Please design the piece that joins a navigation receiver to the top of its mast on a drone.

Take the tube's upper end as datum, z up. The tube is carbon, 8 mm outside and 6 mm inside. The receiver weighs 42 g and has a flat round base of 28 mm. Three M2.5 threads, 5 mm deep, lie in that base on a 22 mm circle, at 90°, 200° and 340°, so it fits one way only. It also holds a compass, so the hole at 90° must point to the drone's nose. The ferrule on the tube's lower end has a tooth at 0°, which sets the mast's heading. The receiver's lead comes out in the middle of its base and runs down inside the tube, with a plug of 5 x 2.8 mm that must pass.

The receiver's axis has to stay in line with the tube. It flies in rain and sun, and is handled by the receiver whenever the mast is packed away. Quantity: 500 a year.

The receiver needs a flat seat square to the tube, and the tube needs a long grip. Both come from one turned piece of 6061, bored and faced in line.

The socket is 8.1 mm in bore and takes 13 mm of tube, which gives 327 mm² of glue area (π x 8 x 13). The tube stops on a step where the bore narrows to 6 mm. That matches the tube's inside and still passes the plug, whose diagonal is 5.7 mm.

Near the socket's upper end the outside widens in a cone from 10.2 to 16 mm and meets a flange 33 mm across and 2 mm thick. The cone ends there so that the screw heads, 4.7 mm across on the 22 mm circle, sit flat with 0.65 mm to spare. M2.5 x 6 screws from below then reach 4 mm into the 5 mm threads.

The three 2.7 mm holes are drilled in a jig at the receiver's uneven angles. The round socket could be glued at any angle, so a second jig holds the head by these holes and the ferrule by its tooth while the glue sets.

The part in CadQuery (millimetres):

```python
"""Mast head. z = 0 is the tube's lower end; its upper end, the brief's datum, is at z = 83."""

import math

import cadquery as cq

MAST_L = 83
MAST_SEAT = 0
MAST_BORE = 6
HEAD_OUTSIDE = [(9.6, 70), (10.2, 70.3), (10.2, 80), (16, 85), (32.4, 85), (33, 85.3), (33, 87)]
HEAD_INSIDE = [(8.1, 70), (8.1, MAST_SEAT + MAST_L), (MAST_BORE, MAST_SEAT + MAST_L), (MAST_BORE, 87)]
PUCK_PCD = 22
PUCK_ANGLES = (90, 200, 340)


def section(outside, inside):
    """Half the section of a turned piece, to revolve about z."""
    points = [(d / 2, z) for d, z in [*outside, *inside[::-1]]]
    return cq.Workplane("XZ").polyline(points).close()


PUCK_HOLES = [
    (PUCK_PCD / 2 * math.cos(math.radians(angle)), PUCK_PCD / 2 * math.sin(math.radians(angle)))
    for angle in PUCK_ANGLES
]

head = section(HEAD_OUTSIDE, HEAD_INSIDE).revolve(360, (0, 0, 0), (0, 1, 0))
head = head.cut(cq.Workplane("XY").pushPoints(PUCK_HOLES).circle(2.7 / 2).extrude(99))

result = head
```
